Two levers in each pump regulator, one worked by the flow piston and one by the power piston, act on a shared selector pin. Whichever asks for less flow must win, and the other must not hold the pin back. One lever design should serve both places: 4,800 a year.

Measure from the 5 mm fulcrum pin. The 4 mm selector pin crosses both levers 18 mm below it, and at rest stands 1.96 mm off line, on the side it is pushed from. The piston's axis is 36 mm below. The piston moves 7.5 mm and has a groove 4.1 mm wide to be engaged from the lever's outer face.

Another 4 mm pin, 8 mm below the fulcrum and up to 0.4 mm off line, must be pressed in and driven out through the fitted levers.

Each lever has a gap 5.5 mm wide, and 7.5 mm of height above the fulcrum's centre. The selector pin resists with about 27 N. Everything runs in oil.

An oversize hole makes the choice between the two commands. With the piston at 36 mm and the selector pin at 18 mm, 7.5 mm of piston travel moves the pin 3.75 mm. The 4 mm pin stands in an 8 mm hole, almost touching one side, with 3.96 mm free on the other. So either lever can push it through its whole travel while the other stays still.

The lower hole grips a 4 mm pin that stands out into the piston's groove. A 5.5 mm hole, 8 mm below the fulcrum, lets the other pin through with room for its 0.4 mm offset.

Load is small: 27 N at half the piston's arm needs 13.5 N from the piston. The outline therefore follows the holes, 16 mm wide at the selector and rounded at both ends. It is symmetrical, so the same lever turned over serves the other side. At 5 mm thick it has 0.5 mm of play in its gap.

The blank is laser-cut from 31CrMoV9 plate and the holes are machined. Nitriding protects them from wear by the pins.

CAD program (build123d, mm):

```python
"""Control lever."""

from math import radians, tan
from typing import NamedTuple
from build123d import *

Z = Vector(0, 0, 1)
LIGHT_PRESS = 0.012
LEAD_SLOPE = tan(radians(30))
SPOOL_Z = 194
ROD_Z = 166
SELECTOR_DROP = 10
FULCRUM_Z = 202
LEVER_T = 5
SELECTOR_HOLE = 8


class Bore(NamedTuple):
    """A round hole from its mouth. kind: drill, flat (square floor), fit (H7), tap, lead (a cone), oil (gun-drilled) or deep (gun-drilled, H7)."""
    at: Vector
    along: Vector
    d: float
    depth: float
    kind: str = "drill"
    pitch: float = 0


def hole(at, along, d, depth, kind="drill"):
    return [Bore(Vector(at), along, d, depth, kind)]


def every(groups):
    return [item for group in groups for item in group]


def drill(bores):
    add([Solid.make_cone(b.d / 2 + b.depth * LEAD_SLOPE, b.d / 2 - LEAD_SLOPE, b.depth + 1, Plane(b.at, z_dir=b.along)) if b.kind == "lead"
         else Solid.make_cylinder(b.d / 2, b.depth + 3, Plane(b.at - 3 * b.along, z_dir=b.along)) for b in bores], mode=Mode.SUBTRACT)


def outline(points):
    """A face through points; a third number is the radius of the arc to that point, clockwise if positive."""
    with BuildSketch(mode=Mode.PRIVATE) as sketch:
        with BuildLine():
            for a, b in zip(points, [*points[1:], points[0]]):
                RadiusArc(a[:2], b[:2], b[2]) if len(b) == 3 else Line(a[:2], b)
        make_face()
    face = sketch.face()
    return face if face.normal_at().Z > 0 else -face


CONTROL_LEVER = [(5.5, 0), (-5.5, 0, -5.5), (-8, -18), (-5, -36), (5, -36, -5), (8, -18)]
CONTROL_HOLES = every(hole((0, z - FULCRUM_Z, LEVER_T), -Z, d, LEVER_T + 1, kind) for z, d, kind in
                      [(FULCRUM_Z, 5.1, "fit"), (SPOOL_Z, 5.5, "drill"), (SPOOL_Z - SELECTOR_DROP, SELECTOR_HOLE, "fit"), (ROD_Z, 4 - LIGHT_PRESS, "fit")])

with BuildPart() as lever:
    extrude(outline(CONTROL_LEVER), amount=LEVER_T)
    drill(CONTROL_HOLES)

result = lever.part
```
